- Guides two cable sleeves, 6.2 and 4.7 mm thick, through the hollow pivot of a robot's wrist. Datum: the pivot's outer end face; angles are about its axis.
- The pivot's bore is 56 mm, 40.5 mm long; a rougher hole of 60 mm carries on to 60.5 mm depth.
- Outside the pivot the sleeves must coil round this part, be tied to it, then turn inward through the bore. The pivot swings 130 degrees each way. Neither sleeve may bend tighter than 25 mm radius on the coil. Power and signals stay apart.
- The chamber is 39.5 mm high above the end face.
- A 3 mm plate with a 63 mm hole lies on the end face. Its tongue reaches in to 26 mm radius between -179.3 and -120.7 degrees, and must hold and clock this part.
- It has to come out by hand when a plug is changed.
- Volume: 1,200 a year.

Sleeves rub here at every swing, so the liner is acetal: smooth, and kind to insulation. It is turned from tube with a 50 mm bore.

The outer end is a drum, 62 mm across and 36 mm high. Its 31 mm radius respects the 25 mm limit, it passes the plate's hole, and the 3.5 mm above it is too narrow for either sleeve to slip through. The stem is 60 mm long and lines both bores almost to their end. At 55.5 mm it slides in and out by hand, warm or cool. Acetal outgrows the steel pivot by about 0.0055 mm per degree at this size, so a play of 0.15 mm would be gone 27 degrees above room temperature, and a wrist warm from work would hold the liner fast. The 0.5 mm it has lasts for 90 degrees.

A notch from -180 to -120 degrees lets the sleeves in through the drum's wall. Both sleeves bend inward over its side at -120 degrees, where a sharp edge would dig into them, so its upright edges are rounded to 2 mm. In the 6 mm wall that leaves 2 mm of flat for the plate's tongue to bear on. The notch also takes this tongue, which overlaps the end of the stem by 1.75 mm, and so keeps the liner in and stops it turning.

Two pairs of 4 mm holes beside the notch take cable ties. They set the sleeves at 10 and 28 mm height, with 12 mm of air between power and signals.

The part in OpenSCAD (millimetres):

```openscad
// Trunnion liner.

$fn = 180;
eps = 0.01;

STEM_PLAY = 0.5;  // acetal outgrows the steel bore by 0.0055 per degree, and must still slide when warm

SUPPORT_BORE = 56;
DRUM_D = 62;
DRUM_HIGH = 36;
LINER_BORE = SUPPORT_BORE - 6;
LINER_DEEP = 60;
EDGE = 1;  // chamfer on the turned corners
NOTCH = [-180, -120];  // from and to, in degrees
NOTCH_PLAY = 0.3;  // room beside and under the plate's tongue
TIE_ANGLE = NOTCH[1] + 20;
TIE_Z = 19;
TIE_D = 4;
TIE_DEEP = 8;
COIL_PITCH = 18;  // each sleeve coils on a level of its own
TIE_SPAN = 8;
NOTCH_EDGE = 2;  // radius of the notch's upright edges, as the sleeves bend inward over them

// The circles along either side of the notch: its inner edge, its outer edge, and one clear of the drum
NOTCH_SIDES = [
    for (side = [[NOTCH[0], -1], [NOTCH[1], 1]]) [
        for (c = [
            [LINER_BORE / 2 + NOTCH_EDGE, NOTCH_EDGE, -NOTCH_EDGE],
            [DRUM_D / 2 - NOTCH_EDGE, NOTCH_EDGE, -NOTCH_EDGE],
            [DRUM_D / 2 + 9, NOTCH_EDGE + 4, 9]
        ])
        let (p = polar(c[1], side[0] + side[1] * 90, polar(c[0], side[0])))
        [p[0], p[1], c[2]]
    ]
];

function polar(r, angle, about = [0, 0]) = about + r * [cos(angle), sin(angle)];

function heading(a, b) = atan2(b[1] - a[1], b[0] - a[0]);

function full_turn(angle) = angle - 360 * floor(angle / 360);

// The outline of a belt that is laid anticlockwise round circles of [u, v, radius]; hollow corners have a negative radius.
function outline(circles) =
    let (
        n = len(circles),
        normals = [
            for (i = [0 : n - 1])
            let (a = circles[i], b = circles[(i + 1) % n])
            heading(a, b) - acos((a[2] - b[2]) / norm([b[0] - a[0], b[1] - a[1]]))
        ]
    )
    [
        for (i = [0 : n - 1])
        let (
            a = circles[i],
            before = normals[(i + n - 1) % n],
            after = normals[i],
            sweep = a[2] > 0 ? full_turn(after - before) : -full_turn(before - after),
            steps = ceil(abs(sweep) / 4)
        )
        for (k = [0 : steps])
        polar(a[2], before + sweep * k / steps, [a[0], a[1]])
    ];

module liner() {
    bore = LINER_BORE / 2;
    stem = (SUPPORT_BORE - STEM_PLAY) / 2;
    drum = DRUM_D / 2;
    rotate_extrude()
        polygon([
            [bore + EDGE, -LINER_DEEP],
            [stem - EDGE, -LINER_DEEP],
            [stem, -LINER_DEEP + EDGE],
            [stem, 0],
            [drum - EDGE, 0],
            [drum, EDGE],
            [drum, DRUM_HIGH - EDGE],
            [drum - EDGE, DRUM_HIGH],
            [bore + EDGE, DRUM_HIGH],
            [bore, DRUM_HIGH - EDGE],
            [bore, -LINER_DEEP + EDGE]
        ]);
}

module notch() {
    translate([0, 0, -NOTCH_PLAY])
        linear_extrude(DRUM_HIGH + 1)
            polygon(outline(concat(
                [[0, 0, LINER_BORE / 2 - 1]],
                NOTCH_SIDES[0],
                [for (i = [2 : -1 : 0]) NOTCH_SIDES[1][i]]
            )));
}

module tie_holes() {
    rotate([0, 0, TIE_ANGLE])
        for (level = [-1, 1], side = [-1, 1])
            translate([DRUM_D / 2 + eps, 0, TIE_Z + (level * COIL_PITCH + side * TIE_SPAN) / 2])
                rotate([0, -90, 0])
                    cylinder(d = TIE_D, h = TIE_DEEP + eps);
}

difference() {
    liner();
    notch();
    tie_holes();
}
```
